A spray drone's arms are round tubes held between two flat body plates. This piece is the lower half of a tube clamp and also keeps the plates apart. Datum: the tube's axis.
- Tube: 40 mm outside, midway between plates whose inner faces are 52 mm apart.
- Each plate is fixed by M3 screws 32.3 mm either side of the axis.
- A separate cap, 56.6 mm wide, closes over the tube from above. Its two M3 screws stand 24.5 mm either side of the axis, and its underside stays 0.6 mm above the axis plane.
- Two clamps hold each arm, 50 mm apart. At full thrust the outer cap is pushed up with 1.9 kN and the inner saddle down with 1.8 kN.
- The plates leave 84 mm of width.
- Outdoors, wet, with farm chemicals. 12,000 a year.

The piece has to be a half bearing and a spacer at once, so I make it one flat profile, 72 x 52 x 8 mm, milled from 6061-T6 bar. Every feature except the screw holes is then cut from one side.

The lower half carries a half bore of 40.1 mm, which lets the tube slide in before the cap is tightened. Two posts, 7.5 mm wide, rise beside the cap to the upper plate and leave 57 mm between them for the 56.6 mm cap.

The cap screws take 1.9 kN between them, 955 N each, or 190 MPa in an M3. Their threads are 8 mm deep. The plate screws enter threads 7 mm deep in the top and bottom edges, in the middle of the posts, with over 2 mm of metal on each side. Two 10 mm holes in the lower corners take out idle weight and stay 4 mm clear of the bore. Anodising protects it from the chemicals.

CAD program (build123d, mm):

```python
"""Clamp saddle. It lies flat: Y is up, and Z runs along the tube, whose axis is at X = Y = 0."""

import math
from build123d import *

TUBE_D = 40
PLAY = 0.1  # of clamp bores before tightening
DRAFT = 0.6
DECK_Z = 26
CLAMP_T = 8
CLAMP_W = 72
CLAMP_SCREW_Y, PLATE_SCREW_Y = 24.5, 32.3
CAP_W = 56.6
CUT = Mode.SUBTRACT
COARSE = {3: 0.5, 4: 0.7, 5: 0.8, 6: 1}


def slope(length, angle=DRAFT):
    return length * math.tan(math.radians(angle))


def outline(points, plane=Plane.XY, radius=0, inset=0):
    with BuildSketch(plane) as sketch:
        clockwise = sum(a[0] * b[1] - a[1] * b[0] for a, b in zip(points, [*points[1:], points[0]])) < 0
        Polygon(*(points[::-1] if clockwise else points), align=None)
        if inset:
            offset(amount=-inset, kind=Kind.INTERSECTION)
        if radius:
            fillet(sketch.vertices(), radius)
    return sketch.sketch


def patch(x0, x1, y0, y1, plane=Plane.XY, radius=0):
    return outline([(x0, y0), (x1, y0), (x1, y1), (x0, y1)], plane, radius)


def boss(d, at, along, length, taper=0, mode=Mode.ADD):
    plane = Plane(at, z_dir=along)
    add(Solid.make_cone(d / 2, d / 2 - slope(length, taper), length, plane) if taper else Solid.make_cylinder(d / 2, length, plane), mode=mode)


def hole(at, along, d, depth, **more):
    return {"at": list(at), "along": list(along), "d": d, "depth": depth, **more}


def tapped(at, along, size, depth):
    return hole(at, along, size - COARSE[size], depth + 4 * COARSE[size], tap=size, tap_depth=depth)


def drill(holes):
    for h in holes:
        start = Vector(h["at"]) - Vector(h["along"]) * 0.5
        boss(h.get("ream", h["d"]), start, h["along"], h["depth"] + 0.5, mode=CUT)
        if "tap" in h:
            boss(h["tap"], start, h["along"], h["tap_depth"] + 0.5, mode=CUT)


def pierce(points, d):
    with Locations(*points):
        Circle(d / 2, mode=CUT)


SADDLE_HOLES = [*(tapped((s * PLATE_SCREW_Y, e * DECK_Z, CLAMP_T / 2), (0, -e, 0), 3, 7) for s in (-1, 1) for e in (-1, 1)),
                *(tapped((s * CLAMP_SCREW_Y, 0, CLAMP_T / 2), (0, -1, 0), 3, 8) for s in (-1, 1))]

post = CAP_W / 2 + 0.2
with BuildPart() as saddle:
    with BuildSketch() as section:
        RectangleRounded(CLAMP_W, 2 * DECK_Z, 0.8)
        add(patch(-post, post, 0, 2 * DECK_Z, radius=2.5), mode=CUT)
        Circle((TUBE_D + PLAY) / 2, mode=CUT)
        pierce([(-22.5, -18.5), (22.5, -18.5)], 10)
    extrude(amount=CLAMP_T)
    drill(SADDLE_HOLES)

result = saddle.part
```
